This part holds the two reels of a tape head and the stepper motor between them. Take the lower reel's axis as datum: the upper reel is 132 mm above it and the motor at 66 mm. Each reel turns on a shoulder screw with an M6 thread. The motor sits behind, 60 mm square, with a 36 mm pilot and M4 threads on a 50 mm square. Gears run 0.2 mm in front of the part's face. Two M6 screws fix it to the head plate, 78 mm below the datum and 18 mm either side; a sensor with its socket wrench needs 16 mm at 44 mm below. Motor and reels weigh 17 N, and an operator pushes a new core onto either reel with 45 N. 48 are needed yearly.

One flat plate holds all three axes, so their spacing comes from a single drilling jig and the gears mesh without setting. It is laser-cut from 10 mm aluminium, 62 mm wide to back the 60 mm motor, and 270 mm long.

The gears leave only 0.2 mm, so the motor's screws are countersunk flush in the front face. A 36.3 mm hole centres the motor's pilot. The reel screws go into M6 threads 10 mm deep.

The bending is greatest at the two fixing screws, where 49 mm of width remains. The weight at 144 mm and the push at 210 mm make 11,900 N mm there; on 813 mm³ that is 15 MPa. At the upper reel the push bends the plate by about 0.4 mm, which is acceptable while a roll is being changed.

CAD program (build123d, mm):

```python
"""Reel bar."""

from collections import namedtuple
from itertools import groupby
from build123d import *

PLATE_T = 10
GEAR_MODULE = 1.5
GEAR_TEETH = 44
GEAR_CENTRES = GEAR_MODULE * GEAR_TEETH
REEL_VS = (0, 2 * GEAR_CENTRES)
BAR_WIDTH, BAR_VS, BAR_SCREWS = 60, (-92, 178), ((-18, -78), (18, -78))
STEPPER_BOLTS = 50
STEPPER_PILOT = 36
TAPE_SENSOR = (0, -44)
Z = Vector(0, 0, 1)
ON_BASE = (Align.CENTER, Align.CENTER, Align.MIN)
THREAD_PITCH = {3: 0.5, 4: 0.7, 5: 0.8, 6: 1, 8: 1.25, 10: 1.5}
TAP_DRILL = {3: 2.5, 4: 3.3, 5: 4.2, 6: 5, 8: 6.8, 10: 8.5}
CLEARANCE = {3: 3.4, 4: 4.5, 5: 5.5, 6: 6.6, 8: 9}
POINT = 0.3  # height of a drill's point for each mm of its diameter
Bore = namedtuple("Bore", "kind at along d depth top", defaults=[0])


def holes(kind, points, along, d, depth, top=0):
    """Holes of one size. kind: plain, blind, flat, reamed, tapped (through), blind tapped, or countersunk to the diameter top."""
    return [Bore(kind, Vector(p), along, d, depth, top) for p in points]


def drilled_depth(hole):
    return hole.depth + 3 * THREAD_PITCH[hole.d] if hole.kind == "blind tapped" else hole.depth


def drill(table):
    """Cuts a table of holes into the part that is being built."""
    for (kind, d, depth, top), alike in groupby(table, lambda h: (h.kind, h.d, h.depth, h.top)):
        alike = list(alike)
        with Locations([Plane(h.at, z_dir=h.along) for h in alike]):
            Cylinder(d / 2, depth, align=ON_BASE, mode=Mode.SUBTRACT)
            if kind == "countersunk":
                Cone(top / 2, d / 2, (top - d) / 2, align=ON_BASE, mode=Mode.SUBTRACT)
            if kind in ("blind", "blind tapped"):
                core = TAP_DRILL[d] if kind == "blind tapped" else d
                Cylinder(core / 2, drilled_depth(alike[0]), align=ON_BASE, mode=Mode.SUBTRACT)
                with Locations((0, 0, drilled_depth(alike[0]))):
                    Cone(core / 2, 0, POINT * core, align=ON_BASE, mode=Mode.SUBTRACT)


def in_plate(kind, points, d, t):
    return holes(kind, [(x, y, t) for x, y in points], -Z, d, t)


def square(size):
    return [(x * size / 2, y * size / 2) for x in (-1, 1) for y in (-1, 1)]


def rectangle(xs, ys, r=0):
    with BuildSketch() as outline:
        with Locations((sum(xs) / 2, sum(ys) / 2)):
            Rectangle(xs[1] - xs[0], ys[1] - ys[0])
        if r:
            fillet(outline.vertices(), r)
    return outline.sketch


def both(size):
    return -size / 2, size / 2


def peg(points, along, d, length, mode=Mode.ADD):
    with Locations([Plane(p, z_dir=along) for p in points]):
        Cylinder(d / 2, length, align=ON_BASE, mode=mode)


STEPPER_SCREWS = [(u, GEAR_CENTRES + v) for u, v in square(STEPPER_BOLTS)]
REEL_BAR_HOLES = (in_plate("tapped", [(0, v) for v in REEL_VS], 6, PLATE_T) + in_plate("plain", BAR_SCREWS, CLEARANCE[6], PLATE_T)
                  + holes("countersunk", [(u, v, PLATE_T) for u, v in STEPPER_SCREWS], -Z, CLEARANCE[4], PLATE_T, 9))

with BuildPart() as part:
    extrude(rectangle(both(BAR_WIDTH + 2), BAR_VS, 2), PLATE_T)
    peg([(0, GEAR_CENTRES, 0)], Z, STEPPER_PILOT + 0.3, PLATE_T, Mode.SUBTRACT)
    peg([(*TAPE_SENSOR, 0)], Z, 16, PLATE_T, Mode.SUBTRACT)  # room for the tape sensor and its socket wrench
    drill(REEL_BAR_HOLES)

result = part.part
```
